Seal a removable metal plate against a cast and milled base, to IP67, at 0 to 40 °C. The base has a 108 × 66 mm window with 9 mm corner radii. Round it runs a milled step 4.5 mm wide and 1 mm deep, with outer corners of 13.5 mm radius. The plate comes down solid on the metal outside the step, held by six M4 screws, the nearest 42 mm above and below the window's centre. Service staff take the plate off now and then and put it back. 1,000 a year.

Since the plate stops on metal, the gap is always 1 mm and the screws' torque cannot crush the seal. A 1.5 mm thickness is then squeezed by a third. A solid rubber strip would need far more force for that. Closed-cell EPDM foam yields easily and does not soak up water.

The gasket fills the step: 117 × 75 mm outside, 108 × 66 inside. It is cut as one closed frame on a steel-rule die, so there is no joint to leak. The screws pass outside it, and it needs no holes.

CAD program (CadQuery, mm):

```python
"""Connector gasket."""

import cadquery as cq

GASKET_T = 1.5
REBATE_W = 4.5
WINDOW = (108, 66)


def pad(size, r):
    return (
        cq.Workplane("XY")
        .rect(*size)
        .extrude(GASKET_T)
        .edges("|Z")
        .fillet(r)
    )


def rebate_round(size, r):
    """The outline of a gasket and its rebate round an opening."""
    return pad([v + 2 * REBATE_W for v in size], r + REBATE_W)


window = WINDOW

result = rebate_round(window, 9).cut(pad(window, 9))
```
